- Encloses the moving head of a pipetting robot against hands and wiping cloths. It goes on from the front.
- Datum: pipette axis and deck top (x right, y back, z up).
- Inside: a motor up to z 274, wiring forward to y -30, and a cable clamp out to x 112. The vertical guide's front, x 37 to 48, should be hidden down to z 103.
- Fixings: M3 threads in a front face at x 50.5, y -36.5, z 191, and in a left face at x -28.5, y 22, z 237.
- The arm runs through front to back at x 56 to 96, up to z 159.5. A 6.5 mm cable enters from the front at x 99, z 197.
- At the ends of travel: gas struts at x -31.5 and 118, strut lugs above at z 278.5 and behind at y 30, wall fittings at y 31, and a knob on the arm at y -40.7.
- It passes over ware up to z 62; its left side also passes over a chute up to z 109.
- Cleaned with 70% ethanol. Yearly need: 300.

Narrow gaps on every side call for thin walls. I use 1.5 mm 5052 aluminium, laser-cut, folded and painted. A front panel carries three flaps bent back: left, right and top. Rear and underside stay open, so the cover slides on from the front and two screws hold it.

The top's outer face is at z 276.5, 2 mm below the strut lugs, and its inner face is 1 mm above the motor. The sides stand at x -30 and 116, which leaves 1.5 and 2 mm to the struts. On the left an M3 button head would stand 1.65 mm proud and strike the strut by 0.15 mm at the end of travel. So the left screw is countersunk, M3 to ISO 10642. Its head is up to 6.72 mm wide and 1.86 mm deep, too deep to lie flush in 1.5 mm sheet without meeting the thread's mouth. I make the 90° countersink 6 mm wide: the head then stands 0.36 mm proud, ends at the sheet's inner face and clears the strut by 1.14 mm.

The lower edge follows what passes beneath. Over the arm it lies at z 162.5, 3 mm clear. To the right of x 90 the front stops at z 206, so the cable can enter below it. In front of the guide a tongue reaches down to z 74, still 12 mm above the ware. From there the edge slopes up to the left side, which ends at z 120 and clears the chute by 11 mm.

The side flaps end 0.3 mm below the top, so they fold without meeting it.

The part in CadQuery (millimetres):

```python
"""Head cover. x and y count from the pipette axis, z from the bench; the deck top is at z 96."""

import cadquery as cq

SHEET = 1.5
ARM_Z = (177, 254)
ARM_COVER_Z = (176, ARM_Z[1] + SHEET)
PLATE_X = (47.5, 53.5)
PLATE_Z = (178, 330)
BRACKET_T = 6
HEAD_X, HEAD_Y, HEAD_TOP, HEAD_SCREW_Z = (-30, 116), (-38, 29), 372.5, 287
PLATE_MID = sum(PLATE_X) / 2
CLEARANCE = {2.5: 2.9, 3: 3.4, 4: 4.5, 5: 5.5}
SINK_D = 6  # keeps the left screw's head clear of the strut and of the thread's mouth


def block(x, y, z):
    size = [max(span) - min(span) for span in (x, y, z)]
    return cq.Workplane(origin=(min(x), min(y), min(z))).box(*size, centered=False)


(x0, x1), (y0, y1), t = HEAD_X, HEAD_Y, SHEET
bend, eaves, notch = 2 * t, HEAD_TOP - t - 0.3, ARM_COVER_Z[1] + 3

front = (
    cq.Workplane("XZ", origin=(0, y0 + t, 0))
    .polyline([
        (x0 + bend, 216), (28, 170), (51, 170), (51, notch), (90, notch), (90, 302),
        (x1 - bend, 302), (x1 - bend, HEAD_TOP - bend), (x0 + bend, HEAD_TOP - bend),
    ])
    .close()
    .extrude(t)
)
top = (
    cq.Workplane("YZ", origin=(x0 + bend, 0, 0))
    .moveTo(y0, HEAD_TOP - 4)
    .lineTo(y0, HEAD_TOP - bend)
    .tangentArcPoint((y0 + bend, HEAD_TOP), relative=False)
    .lineTo(y1, HEAD_TOP)
    .lineTo(y1, HEAD_TOP - t)
    .lineTo(y0 + bend, HEAD_TOP - t)
    .tangentArcPoint((y0 + t, HEAD_TOP - bend), relative=False)
    .lineTo(y0 + t, HEAD_TOP - 4)
    .close()
    .extrude(x1 - x0 - 2 * bend)
)
cover = front.union(top).union(block(HEAD_X, (y0 + bend, y1), (HEAD_TOP - t, HEAD_TOP)))

for x, s, fold, hem in ((x0, 1, 216, 216), (x1, -1, 302, notch)):
    side = (
        cq.Workplane("XY", origin=(0, 0, fold))
        .moveTo(x + 4 * s, y0)
        .lineTo(x + bend * s, y0)
        .tangentArcPoint((x, y0 + bend), relative=False)
        .lineTo(x, y1)
        .lineTo(x + t * s, y1)
        .lineTo(x + t * s, y0 + bend)
        .tangentArcPoint((x + bend * s, y0 + t), relative=False)
        .lineTo(x + 4 * s, y0 + t)
        .close()
        .extrude(HEAD_TOP - bend - 1 - fold)
    )
    cover = cover.union(side).union(block((x, x + t * s), (y0 + bend, y1), (hem, eaves)))

front_hole = (
    cq.Workplane("XZ", origin=(0, y0, 0))
    .moveTo(PLATE_MID, HEAD_SCREW_Z)
    .circle(CLEARANCE[3] / 2)
    .extrude(-2 * t)
)
side_hole = (
    cq.Workplane("YZ", origin=(x0, 0, 0))
    .moveTo(22, PLATE_Z[1] + BRACKET_T / 2)
    .circle(CLEARANCE[3] / 2)
    .extrude(2 * t)
)

side_sink = cq.Solid.makeCone(
    SINK_D / 2, 0, SINK_D / 2, cq.Vector(x0, 22, PLATE_Z[1] + BRACKET_T / 2), cq.Vector(1, 0, 0)
)

result = cover.cut(front_hole).cut(side_hole).cut(side_sink)
```
